Each vacuum port of our valve ends in a KF25 connection to ISO 2861; please design it. There are two a valve, so 3,000 a year.

Measured from the sealing face, the standard fixes a 40 mm rim 3 mm thick, a 15° clamping cone behind it, and a recess 26.2 mm across and 2.5 mm deep for the centring ring. On the valve's side it receives a tube 25.4 mm outside and 22.1 mm inside. The tube's end lies 4 mm behind the sealing face.

The port must not narrow the tube's bore. It carries the clamp's pull and, at worst, the valve's whole weight of 8 N. Inside is vacuum to 1.3e-9 mbar with bakes at 150 °C; any gap between the parts must open to the outside air, not to the vacuum.

A gap that opens outwards means sealing the joint from inside, so the tube sits in a socket and is welded at its end.

Between the recess and the socket stands a web 1.5 mm thick, bored to 24 mm. It stops the tube 4 mm behind the face, yet leaves 0.95 mm of the tube's end wall showing all round for the weld. The bore stays wider than the tube's 22.1 mm.

The socket is 25.6 mm across, which takes tube at the top of its tolerance. It is 8.7 mm long, but with 0.2 mm of play that alone would let the tube lean 1.3°, so the tube's end is cut square and held against the web for the weld. The hub round the socket is 28 mm outside, a 1.2 mm wall, and leaves the clamp a cone 6 mm wide. Overall length is 12.7 mm.

The flange is turned from 304 bar. Sealing face and recess are cut together, which keeps the centring ring true to the face.

The part in build123d (millimetres):

```python
"""KF flange."""

from math import radians, tan
from build123d import *

EDGE = 0.3
KF_D, KF_RIM, KF_TAPER, KF_RECESS_D, KF_RECESS = 40, 3, 15, 26.2, 2.5
KF_HUB_D, KF_LENGTH, KF_BORE, KF_WEB = 28, 12.7, 24, 4
KF_BACK = KF_RIM + (KF_D - KF_HUB_D) / 2 * tan(radians(KF_TAPER))
TUBE_SOCKET_D = 25.6  # takes ASTM A269 tube at its largest
UP = (Align.CENTER, Align.CENTER, Align.MIN)


def half_section(*corners):
    """Half the section of a round piece, from (diameter, height) corners."""
    return Polygon(*[(d / 2, z) for d, z in corners], align=None)


def circles(piece, *wanted):
    """The circular edges at these (diameter, height) places."""
    return [e for e in piece.edges().filter_by(GeomType.CIRCLE) for d, z in wanted
            if abs(2 * e.radius - d) < 0.01 and (e.arc_center - Vector(0, 0, z)).length < 0.01]


with BuildPart() as p:
    with BuildSketch(Plane.XZ):
        half_section((KF_BORE, 0), (KF_D, 0), (KF_D, KF_RIM), (KF_HUB_D, KF_BACK),
                     (KF_HUB_D, KF_LENGTH), (KF_BORE, KF_LENGTH))
    revolve(axis=Axis.Z)
    Cylinder(KF_RECESS_D / 2, KF_RECESS, align=UP, mode=Mode.SUBTRACT)  # takes the KF25 centring ring
    with Locations((0, 0, KF_WEB)):
        Cylinder(TUBE_SOCKET_D / 2, KF_LENGTH, align=UP, mode=Mode.SUBTRACT)
    chamfer(circles(p, (KF_D, 0), (KF_RECESS_D, 0), (KF_HUB_D, KF_LENGTH)), EDGE)

result = p.part
```
